- Job: one of two main side members of a driverless floor scrubber's frame. It carries tank, battery and body between the rear wheels and the front castor.
- Datum: the member's rear end and its top face.
- Five cross members meet its inner side, centred 20, 365, 545, 875 and 950 mm from the rear end. Each is 40 mm wide and 60 mm high, flush with the top face.
- A level 6 mm floor plate lies on the top face.
- An 8 mm wheel plate, 120 mm wide, stands against the outer side, centred at 175 mm. It brings in a twist of up to 137 N·m.
- The castor's swivel axis is at 940 mm.
- Below, the gearmotor's flange comes up to 138 mm under the top face.
- Load: half of a 355 kg machine, taken at mid-span between wheel and castor.
- Indoors, splashed with detergent.
- 600 a year.

The supports are 940 − 175 = 765 mm apart. With 1,741 N in the middle, the bending moment is 1,741 × 765 / 4 = 333 N·m.

I take mild steel box tube, 40 × 60 × 4 mm, standing on its narrow side. Its section modulus is about 10.9 cm³, so the stress is about 30 MPa. The 60 mm height matches the cross members, which gives flush joints all round, and it leaves 78 mm above the gearmotor's flange.

Bending alone would allow a thinner wall. The 4 mm is for the wheel plate, which is 8 mm thick and twists the outer side; a closed section also takes that twist far better than a channel.

The tube is sawn square to 970 mm, so that both ends finish flush with the outermost cross members. It has no holes: everything is welded on, and powder coating follows on the whole frame.

CAD program (CadQuery, mm):

```python
"""Rail. z = 0 is its rear end and z runs forward; y points up, and the origin lies in the middle of the section, 30 below the top face.
RAIL_REAR and RAIL_FRONT are measured from the middle of the wheel plate."""

import cadquery as cq

RAIL = (40, 60, 4)
RAIL_REAR = -175
RAIL_FRONT = 795


def oblong(width, height, radius, length):
    return cq.Workplane("XY").rect(width, height).extrude(length).edges("|Z").fillet(radius)


def box_tube(width, height, wall, length):
    bore = oblong(width - 2 * wall, height - 2 * wall, 1, length)
    return oblong(width, height, wall + 1, length).cut(bore)


result = box_tube(*RAIL, RAIL_FRONT - RAIL_REAR)
```
